Cover for the left finger mounting of a filmed gripper. It clamps the finger's root from above, and it is also how software finds this finger in the video.

With x outward to the left, seen from the front, from the plane where both mountings meet, y rearward from the body front and z = 0 at the cover's underside:

- The mounting below spans x = 0 to 38.5, from y = -1 to y = -20.5 at the inner side, and runs out to an ear of 5 mm radius at (33.5, -45.5).
- M3 button-head screws come from above at x = 10.4, 18.1, 25.8, 33.5, y = -5.2, and at (5, -13.5), (33.5, -13.5), (33.5, -45.5). Heads must not stand proud.
- The lens is 73 mm up, at about y = 42, and moves between 0 and 44.5 mm inward of x = 0.
- The software reads ArUco 4 × 4 marks; this side is number 1.

Indoor use with frequent handling. 300 a year.

Besides clamping, this cover must show a mark that handling won't peel off, so the mark is part of the piece. It is printed in PETG, underside on the bed, with counterbores and mark open upward.

The plate follows the mounting's outline and is 5.6 mm thick. Counterbores 6.3 mm wide and 1.8 mm deep hide the 1.65 mm heads and leave 3.8 mm under them.

The largest clear area lies between the screws, centred at (19.5, -18.5). It takes cells of 2.6 mm, six by six with the dark border. Dark cells are drawn 0.15 mm larger on every side, so that those which meet only at a corner join: a mark 15.9 mm square. A light frame of 1.45 mm sets it off from the plate and still clears the nearest counterbores by about 0.7 mm.

Light cells are sunk 0.4 mm, two print layers, and filled with white paint. Dark cells are the bare plastic. The paint lies below the surface, where hands and table tops don't rub it.

The part in CadQuery (millimetres):

```python
"""Left cap. The sizes below count x outward, as the brief does; the part is then mirrored and lies at negative x."""

import math
import cadquery as cq

PUSH = 0.15
LEAD = 0.4
CLEAR_D = 3.4
HEAD_D = 6.3
HEAD_DEPTH = 1.8
LAYER = 0.2
CAP_T = 5.6
MOUNT_OUT, MOUNT_BACK, MOUNT_KNEE = 38.5, -1, -20.5
EAR, EAR_R = (33.5, -45.5), 5
ROOT_SCREW_Y = -13.5
ROOT_SCREWS = [(5, ROOT_SCREW_Y), (EAR[0], ROOT_SCREW_Y)]
FINGER_SCREWS = [*ROOT_SCREWS, EAR]
NOSE_PITCH, NOSE_Y = 7.7, -5.2
NOSE_SCREWS = [(EAR[0] - k * NOSE_PITCH, NOSE_Y) for k in range(4)]
MARK_AT, MARK_CELL, MARK_FRAME, MARK_DEPTH = (19.5, -18.5), 2.6, 1.6, 2 * LAYER
LEFT_MARK = ("0101", "1001", "1111", "0000")


def mount(height):
    """A plate with the outline that finger holder and cap share."""
    reach = (-EAR[0], MOUNT_KNEE - EAR[1])
    angle = math.atan2(reach[1], reach[0]) + math.acos(EAR_R / math.hypot(*reach))
    touch = (EAR[0] + EAR_R * math.cos(angle), EAR[1] + EAR_R * math.sin(angle))
    return (
        cq.Workplane("XY")
        .moveTo(MOUNT_OUT, EAR[1])
        .lineTo(MOUNT_OUT, MOUNT_BACK)
        .lineTo(0, MOUNT_BACK)
        .lineTo(0, MOUNT_KNEE)
        .lineTo(*touch)
        .threePointArc((EAR[0], EAR[1] - EAR_R), (MOUNT_OUT, EAR[1]))
        .close()
        .extrude(height)
        .edges("|Z")
        .edges(cq.selectors.NearestToPointSelector((0, MOUNT_KNEE, height / 2)))
        .fillet(EAR_R)
        .edges("|Z")
        .edges(">Y")
        .fillet(1.2)
    )


cap = (
    mount(CAP_T)
    .faces(">Z")
    .edges()
    .chamfer(LEAD)
    .faces(">Z")
    .workplane(origin=(0, 0, CAP_T))
    .pushPoints(NOSE_SCREWS + FINGER_SCREWS)
    .cboreHole(CLEAR_D, HEAD_D, HEAD_DEPTH)
    .mirror("YZ")
)

# The mark is sunk but for its border, one cell wide, and the zeros of its code
rows = [f"0{row}0" for row in ("0000", *LEFT_MARK, "0000")]
size, middle = len(rows) * MARK_CELL + 2 * MARK_FRAME, (len(rows) - 1) / 2
zeros = [
    ((i - middle) * MARK_CELL, (middle - j) * MARK_CELL)
    for j, row in enumerate(rows)
    for i, bit in enumerate(row)
    if bit == "0"
]
mark = (
    cq.Sketch()
    .rect(size, size)
    .push(zeros)
    .rect(MARK_CELL + 2 * PUSH, MARK_CELL + 2 * PUSH, mode="s")
    .reset()
    .circle(MARK_DEPTH)  # a dot at its centre
    .clean()
)
sunk = (
    cq.Workplane("XY", origin=(-MARK_AT[0], MARK_AT[1], CAP_T))
    .placeSketch(mark)
    .extrude(-MARK_DEPTH)
)

result = cap.cut(sunk)
```
